- Joins a fine refrigerant tube to the much wider inlet of a cooling coil.
- Datum: the open end of the coil's tube, which points straight down. The tube is stainless, 9.52 mm outside and 8.02 mm inside.
- The fine tube is copper, 2.0 mm outside. It comes up from below on the same axis, passes right through this part and ends 16 mm inside the coil's tube.
- Both joints are torch brazed with silver alloy and must stay gas-tight for the machine's life.
- R134a with ester oil, up to 17 bar; the joint runs well below freezing.
- An insulating sleeve of 22 mm outside diameter begins at the datum and goes upward.
- 3,000 a year.

Silver alloy is drawn into narrow gaps, so the part is a plug that leaves a narrow gap at both tubes. It is turned, drilled and parted from brass bar in one set-up, which keeps bore and outside concentric.

The spigot is 7.94 mm across and 8 mm long, 0.04 mm clear all round in the coil's tube. The 2.1 mm bore leaves 0.05 mm round the fine tube along its full 11 mm.

A collar 10 mm across and 3 mm thick stops against the tube's end. It sets the depth without a gauge. A 0.5 mm chamfer leads the spigot in.

At 17 bar the push on the plug is 1.7 x π/4 x 8.02² = 86 N. Spread over 187 mm² of brazed spigot, that is 0.5 MPa.

The part in CadQuery (millimetres):

```python
"""Reducer."""

import cadquery as cq

TUBE_516 = (7.94, 0.75)
CAPILLARY = (2.0, 0.45)
SOCKET = 8
REDUCER_COLLAR = (10, 3)


def turned(*profile):
    """A round piece from its (radius, z) outline."""
    return cq.Workplane("XZ").polyline(profile).close().revolve(360, (0, 0, 0), (0, 1, 0))


bore, r, (d, h) = CAPILLARY[0] / 2 + 0.05, TUBE_516[0] / 2, REDUCER_COLLAR

result = turned((bore, -h), (d / 2, -h), (d / 2, 0), (r, 0), (r, SOCKET - 0.5), (r - 0.5, SOCKET), (bore, SOCKET))
```
